The shell of a small robot lifts off at every battery change, so its four fasteners are opened often, in a hurry, with a hand tool.

Datum: upper face of the shell's roof.
- Roof: plastic, 1.5 mm thick, with a 4.2 mm hole.
- Below it, touching: a plastic plate 4 mm thick with the same hole.
- Below that, 5.5 mm down: the end of a brass pillar, 5 mm across flats, with an M3 thread 8 mm deep.
- The plastic must not be crushed, nor may its creep loosen the joint.
- Nothing may stand more than 7 mm above the roof. Other robots and hands strike it, so no sharp edges.
- Loads: the shell's weight, knocks, and now and then the whole robot, about 30 N, lifted by its shell.
- Number needed: 24 a year.

An ordinary M3 screw would clamp the plastic and loosen as it creeps. This post has a spigot instead: 4 mm across and 5.5 mm long, exactly the two plastic layers. Its end seats on the brass pillar, so the joint tightens metal on metal and the head only keeps the shell down.

Below the spigot is an M3 stud, 7 mm long with its relief, which fits the 8 mm thread without bottoming.

The head is 7 mm across, which covers the 4.2 mm hole by 1.4 mm all round. It is 4 mm tall, with its upper edge rounded to 0.8 mm for hands and collisions. That height leaves room for a 2.5 mm hexagon socket, 2 mm deep.

It is turned in 303 stainless, which machines well and does not rust from handling. The socket is broached into a drilled pilot.

The part in CadQuery (millimetres):

```python
"""Top post."""

from math import cos, pi
import cadquery as cq

RELIEF_W, RELIEF_D = 1, 2.3  # behind an M3 stud
ROOF_T = 1.5
POST_D, POST_H, POST_EDGE, POST_STUD = 7, 4, 0.8, 7
POST_HEX, POST_SOCKET, POST_PILOT = 2.5, 2, 2.5
SPIGOT_D = 4
PLATE_T = 4
POST_SPIGOT = ROOF_T + PLATE_T


def stud(z, length):
    """Corners of an M3 stud that stands on a shoulder at z, from the shoulder to the tip; a negative length points down."""
    way = 1 if length > 0 else -1
    return [(RELIEF_D / 2, z), (RELIEF_D / 2, z + way * RELIEF_W), (1.5, z + way * RELIEF_W), (1.5, z + length - way * 0.4), (1.1, z + length), (0, z + length)]


def spigot_stud(spigot, length):
    """Corners of a spigot that hangs from z = 0, and of the M3 stud below it."""
    return [(SPIGOT_D / 2, 0), (SPIGOT_D / 2, -spigot), *stud(-spigot, -length)]


post = (
    cq.Workplane("XZ")
    .polyline([(0, POST_H), (POST_D / 2, POST_H), (POST_D / 2, 0), *spigot_stud(POST_SPIGOT, POST_STUD)])
    .close()
    .revolve(360, (0, 0, 0), (0, 1, 0))
    .faces(">Z").edges().fillet(POST_EDGE)
)

top = cq.Workplane("XY", origin=(0, 0, POST_H))
pilot = top.circle(POST_HEX / 2).extrude(-POST_PILOT)
socket = top.polygon(6, POST_HEX / cos(pi / 6)).extrude(-POST_SOCKET)

result = post.cut(pilot).cut(socket)
```
